- Stands on a stereo microscope's body and shares its light between surgeon, assistant and camera.
- Datum: midway between the beams on the body's top; z up, -x toward the surgeon.
- Two beams, 17 across, rise at y = ±12.5 and must leave toward -x at z = 84.
- Glass to house: two 20 mm splitter cubes at z = 25, two 20 mm pentaprisms at z = 84.
- M4 screws from below at (±23, ±23).
- Two M3 x 6 cap screws in the front face at y = -6 and 20, z = 7.
- Seats: camera spigot 24 x 9 at y = -40, z = 25; assistant's spigot 44 x 12 at y = 40, z = 25; spare port's cap 44 x 12 at y = -40, x = -5, z = 72; eyepiece unit's spigot 40 x 10 at x = -43, z = 54.
- Each spigot has a groove or hole for a locking screw, 6 mm in from the block's face: the cap a groove all round, the camera's and the assistant's a hole toward -x, the eyepiece unit's a hole toward -y.
- A hood limits it to x = 39.4 and z = 102.4.
- The assistant's viewer weighs up to 2 kg.
- 120 a year.

Four attachments and four pieces of glass must keep their places to one another, so I cut all their seats into one aluminium block, 82 x 80 x 102 mm.

The cubes go in from below and the pentaprisms from above, each pair in one pocket 50 mm wide with 5.5 mm corners. Between the pockets 39 mm of metal remains, cut by the two 17 mm beam bores and the shallow seats, and keeps the block stiff under the viewer. The pentaprisms are 28.3 mm tall and their pocket is 28 mm deep, so their upper edges stand 0.3 mm out of the top, 0.1 mm under the hood's limit. Once they are in, the block must be laid on its side, never on its top.

The spigot bores have 0.05 mm of clearance and a lead-in. Tapped M4 holes beside them take set screws that enter each spigot, so none can come out, and those with a hole can't turn either. The tightest walls are the 2 mm between the 44 mm seats and the glass pockets.

The foot's corners are rounded to follow the microscope's body, and the top falls slightly toward the front. Two M3 holes are tapped in the front face. Painted outside.

The part in FreeCAD (millimetres):

```python
"""Splitter housing. Its cubes go in from below and send a share of the light to the camera and to the assistant; its pentaprisms go in from above. The brief's datum is at (-35, 0, 8) here."""

import math
import FreeCAD as App
import Part
from FreeCAD import Vector

OPTIC_X = -35
STEREO_BASE = 25
BODY_Z = (-70, 8)
SPLITTER_X, SPLITTER_TOP, SPLITTER_HALF, PORT_AT, PORT_D, SIDE_PORT_Z = (-78, 4), 110, 40, (-40, 80), 44, 33
SPLITTER_SCREWS, BEAM_D, CUBE, FORWARD_Z = [(x, y) for x in (-58, -12) for y in (-23, 23)], 17, 20, 92
TUBE_SPIGOT = (40, 62)
CAMERA_SPIGOT = 24
X, Y, Z = Vector(1, 0, 0), Vector(0, 1, 0), Vector(0, 0, 1)


def at_z(points, z):
    return [(x, y, z) for x, y in points]


def rounded(*corners):
    """A polygon, anticlockwise, whose corners (x, y, r) are rounded."""
    bends = []
    for before, (x, y, r), after in zip(corners[-1:] + corners[:-1], corners, corners[1:] + corners[:1]):
        corner = Vector(x, y, 0)
        if not r:
            bends.append([corner])
            continue
        u = (Vector(before[0], before[1], 0) - corner).normalize()
        v = (Vector(after[0], after[1], 0) - corner).normalize()
        centre = corner + (u + v) * (r / u.cross(v).Length)
        reach = r / math.tan(u.getAngle(v) / 2)
        bends.append([corner + u * reach, centre - (u + v).normalize() * r, corner + v * reach])
    edges = []
    for bend, following in zip(bends, bends[1:] + bends[:1]):
        if len(bend) == 3:
            edges.append(Part.Arc(*bend).toShape())
        edges.append(Part.LineSegment(bend[-1], following[0]).toShape())
    return Part.Face(Part.Wire(edges))


def oblong(x0, x1, y0, y1, r=0):
    return rounded((x0, y0, r), (x1, y0, r), (x1, y1, r), (x0, y1, r))


def slab(face, z0, z1):
    """Extrudes a face of the XY plane from z0 to z1."""
    return face.translated(Vector(0, 0, z0)).extrude(Vector(0, 0, z1 - z0))


def holes(points, out, d, depth):
    """Holes from points of a face that looks along out."""
    return [Part.makeCylinder(d / 2, depth, Vector(*p), out * -1) for p in points]


def seat(point, out, d, depth):
    """A bearing's or spigot's bore with its lead-in."""
    return holes([point], out, d, depth) + [Part.makeCone(d / 2 + 0.5, d / 2, 0.5, Vector(*point), out * -1)]


CHANNELS = [(OPTIC_X, s * STEREO_BASE / 2) for s in (-1, 1)]
PORT_PIN_Y, TUBE_PIN_X = SPLITTER_HALF - 6, SPLITTER_X[0] + 6  # where the ports' set screws stand
SIDE_PORTS, SPLITTER_FRONT_SCREWS = ((-1, CAMERA_SPIGOT, 10), (1, PORT_D, 13)), [(SPLITTER_X[0], y, BODY_Z[1] + 7) for y in (-6, 20)]  # side, seat and its depth

(x0, x1), low = SPLITTER_X, BODY_Z[1]
foot_top = low + 13

# a profile of (x, z), stood upright
profile = rounded((x0, foot_top, 0), (x1, foot_top, 0), (x1, SPLITTER_TOP, 0), (x0 + 24, SPLITTER_TOP, 8), (x0, SPLITTER_TOP - 4, 2))
housing = slab(profile, -SPLITTER_HALF, SPLITTER_HALF).rotated(Vector(0, 0, 0), X, 90)
foot = slab(rounded((x0, -SPLITTER_HALF, 16), (x1, -SPLITTER_HALF, 0), (x1, SPLITTER_HALF, 0), (x0, SPLITTER_HALF, 16)), low, foot_top)  # its foot follows the body's round front
housing = housing.fuse(foot).removeSplitter()

cuts = [
    slab(oblong(OPTIC_X - 12, OPTIC_X + 12, -25, 25, 5.5), low, SIDE_PORT_Z + CUBE / 2),
    slab(oblong(OPTIC_X - 12, OPTIC_X + 22, -25, 25, 5.5), FORWARD_Z - CUBE / 2, SPLITTER_TOP),
]
cuts += holes(at_z(CHANNELS, FORWARD_Z), Z, BEAM_D, FORWARD_Z - SIDE_PORT_Z)
cuts += holes([(x0, y, FORWARD_Z) for _, y in CHANNELS], X * -1, BEAM_D, OPTIC_X - x0)
for side, d, depth in SIDE_PORTS:
    cuts += seat((OPTIC_X, side * SPLITTER_HALF, SIDE_PORT_Z), Y * side, d + 0.05, depth)
    cuts += holes([(OPTIC_X, side * SPLITTER_HALF, SIDE_PORT_Z)], Y * side, BEAM_D, 20)
    for hole, end in ((5.2, d / 2 + 12), (4, d / 2 - 1)):
        cuts += holes([(x0, side * PORT_PIN_Y, SIDE_PORT_Z)], X * -1, hole, OPTIC_X - x0 - end)
cuts += seat((PORT_AT[0], -SPLITTER_HALF, PORT_AT[1]), Y * -1, PORT_D + 0.05, 13)
cuts += holes([(PORT_AT[0], -PORT_PIN_Y, SPLITTER_TOP)], Z, 4, 10)
cuts += seat((x0, 0, TUBE_SPIGOT[1]), X * -1, TUBE_SPIGOT[0] + 0.05, 11)
cuts += holes([(TUBE_PIN_X, -SPLITTER_HALF, TUBE_SPIGOT[1])], Y * -1, 4, SPLITTER_HALF - TUBE_SPIGOT[0] / 2 + 1)
cuts += holes(at_z(SPLITTER_SCREWS, low), Z * -1, 4, 11)
cuts += holes(SPLITTER_FRONT_SCREWS, X * -1, 3, 8)

for tool in cuts:
    housing = housing.cut(tool)

result = housing.removeSplitter()
Part.show(result)
```
